Behind a stadium camera, this piece joins four 15 mm rods to the roll shaft that turns them with up to 10.4 N m; camera and lens weigh 150 N in a jerk, about 150 mm ahead of it, and ten are made a year for use in showers. From the centre of the rods, seen from the lens, the rods lie at x = ±44, y = ±64, and the shaft's axis at x = -4.5, y = -17; its 52 mm flange, with a 20 mm pilot 2 mm high and four M4 threads on a 42 mm circle at 30°, 150°, 210° and 330°, lies 38 mm behind the camera's back. Camera sockets at y = 19, x = -17, 0 and 17 take plugs 14 mm across and 33 mm deep, and a 3 mm lead comes out of the hollow shaft to one of them. A rod must stay in even if its grip slackens; each has a 3 mm hole across it, along y, 6 mm from its rear end.

The plugs need the depth that the flange leaves, so the plate stands just behind the camera and reaches back to the shaft with a hub. It is 12 mm thick with a 22 mm hub, which leaves 4 mm behind the camera. I mill it from 6061 in one piece.

The hub is 56 mm across and hollow, with a 3 mm wall and a 6 mm floor. The flange screws go in from the front, and the lead turns inside and leaves through a 7 mm side hole. A window above the hub takes the plugs.

Legs 8 mm wide run to the rods. The jerk makes 22.5 N m, or 176 N on the upper pair of rods. Over 52 mm each leg sees 4.6 N m, or 24 MPa.

Each rod sits in a split clamp with an M4 screw, so it can be taken out. A 3 mm pin hole crosses each bore, and meets the rod's own hole when the rod ends flush with the plate's back. A 3 x 20 spring pin driven through both keeps the rod in if the clamp slackens; the empty hole does not.

The model, in CadQuery:

```python
"""Cage plate. z = 0 is its back; the hollow hub reaches back to the roll shaft, and the camera's sockets stand in the window above it."""

import math
import cadquery as cq

CLEAR = {2: 2.4, 2.5: 2.9, 3: 3.4, 4: 4.5, 5: 5.5}
LEAD = 0.5  # lead-in of the rod bores and of the pilot's bore
SLIT = 1.5
LOAD_FACE = 36
FLANGE_PCD = 42
PILOT_D = 20
SIDE_PERF_D = 7
LEAD_HOLE = SIDE_PERF_D
ROLL_BACK = 160
CAGE_OFFSET = (4.5, -13, 17)  # from a point on the roll axis to the rods' centre: right, back, up; camera and lens then balance in roll
ROD_D = 15
ROD_X = 44
ROD_Z = 64
ROD_PIN_D = 3
CAGE_BACK, CAGE_T, CLAMP_H, CLAMP_EAR, CLAMP_SCREW = 115, 12, 22, 16, 11.5
CAGE_WEB, CAGE_BAR, CAGE_HUB, CAGE_HUB_WALL, CAGE_HUB_FLOOR, CAGE_SPOT = 74, 8, 56, 3, 6, (11, 1)


def polar(r, angle):
    return r * math.cos(math.radians(angle)), r * math.sin(math.radians(angle))


def circle_of(pcd, angles=(45, 135, 225, 315)):
    return [polar(pcd / 2, a) for a in angles]


FLANGE_SCREWS = circle_of(FLANGE_PCD, (30, 150, 210, 330))

CAGE_BOSS, CAGE_AXIS = ROLL_BACK - LOAD_FACE - CAGE_BACK - CAGE_OFFSET[1], (-CAGE_OFFSET[0], -CAGE_OFFSET[2])
ROD_ENDS = [(s * ROD_X, y) for y in (ROD_Z, -ROD_Z) for s in (1, -1)]

wide, high, window = ROD_X + CLAMP_EAR, ROD_Z + CLAMP_H / 2, CAGE_WEB - 2 * CAGE_BAR
sill, deep = CAGE_HUB / 2 + 0.5 - CAGE_OFFSET[2], CAGE_T + CAGE_BOSS

# Plate with its window, open below the hub
upper = high - CAGE_BAR - sill
part = (
    cq.Workplane("XY")
    .rect(CAGE_WEB, 2 * high)
    .extrude(CAGE_T)
    .union(cq.Workplane("XY").pushPoints([(0, ROD_Z), (0, -ROD_Z)]).rect(2 * wide, CLAMP_H).extrude(CAGE_T))
    .cut(cq.Workplane("XY").center(0, sill + upper / 2).rect(window, upper).extrude(CAGE_T))
    .cut(cq.Workplane("XY").center(0, sill - CAGE_HUB - 1 - high / 2).rect(window, high).extrude(CAGE_T))
)

# The hollow corners
part = (
    part.edges("|Z")
    .filter(lambda e: abs(e.Center().x) < wide - 1 and abs(e.Center().y) < high - 1)
    .fillet(4.2)
)

# Hub, with the pilot's bore and the flange screws in its floor
back = cq.Workplane("XY", origin=(*CAGE_AXIS, -CAGE_BOSS))
part = (
    part.union(back.circle(CAGE_HUB / 2).extrude(CAGE_BOSS))
    .cut(back.workplane(offset=CAGE_HUB_FLOOR).circle(CAGE_HUB / 2 - CAGE_HUB_WALL).extrude(deep - CAGE_HUB_FLOOR))
    .cut(back.circle((PILOT_D + 0.05) / 2).extrude(deep))
    .cut(back.pushPoints(FLANGE_SCREWS).circle(CLEAR[4] / 2).extrude(deep))
)
part = part.faces("<Z").edges(cq.selectors.RadiusNthSelector(1)).chamfer(LEAD)

# Spot face for the grommet of the camera's lead
port = cq.Workplane("YZ", origin=(CAGE_AXIS[0] - CAGE_HUB / 2, CAGE_AXIS[1], -LEAD_HOLE))
part = part.cut(port.circle(CAGE_SPOT[0] / 2).extrude(CAGE_SPOT[1]))
part = part.cut(port.circle(LEAD_HOLE / 2).extrude(CAGE_SPOT[1] + 2 * CAGE_HUB_WALL))

# Bores and slits for the rods
part = part.cut(cq.Workplane("XY").pushPoints(ROD_ENDS).circle(ROD_D / 2).extrude(CAGE_T))
part = (
    part.faces(">Z")
    .edges("%CIRCLE")
    .filter(lambda e: abs(e.radius() - ROD_D / 2) < 0.01)
    .chamfer(LEAD)
)
slits = [(s * (ROD_X + CLAMP_EAR / 2 + 1), y) for y in (ROD_Z, -ROD_Z) for s in (1, -1)]
part = part.cut(cq.Workplane("XY").pushPoints(slits).rect(CLAMP_EAR + 2, SLIT).extrude(CAGE_T))

# Pinch screws and rod pins; each screw comes from outside
for way in (1, -1):
    outside = cq.Workplane("XZ", origin=(0, way * high, CAGE_T / 2))
    screws = [(s * (ROD_X + CLAMP_SCREW), 0) for s in (1, -1)]
    pins = [(s * ROD_X, 0) for s in (1, -1)]
    part = (
        part.cut(outside.pushPoints(screws).circle(4 / 2).extrude(way * CLAMP_H))
        .cut(outside.pushPoints(screws).circle(CLEAR[4] / 2).extrude(way * CLAMP_H / 2))
        .cut(outside.pushPoints(pins).circle(ROD_PIN_D / 2).extrude(way * CLAMP_H))
    )

result = part
```
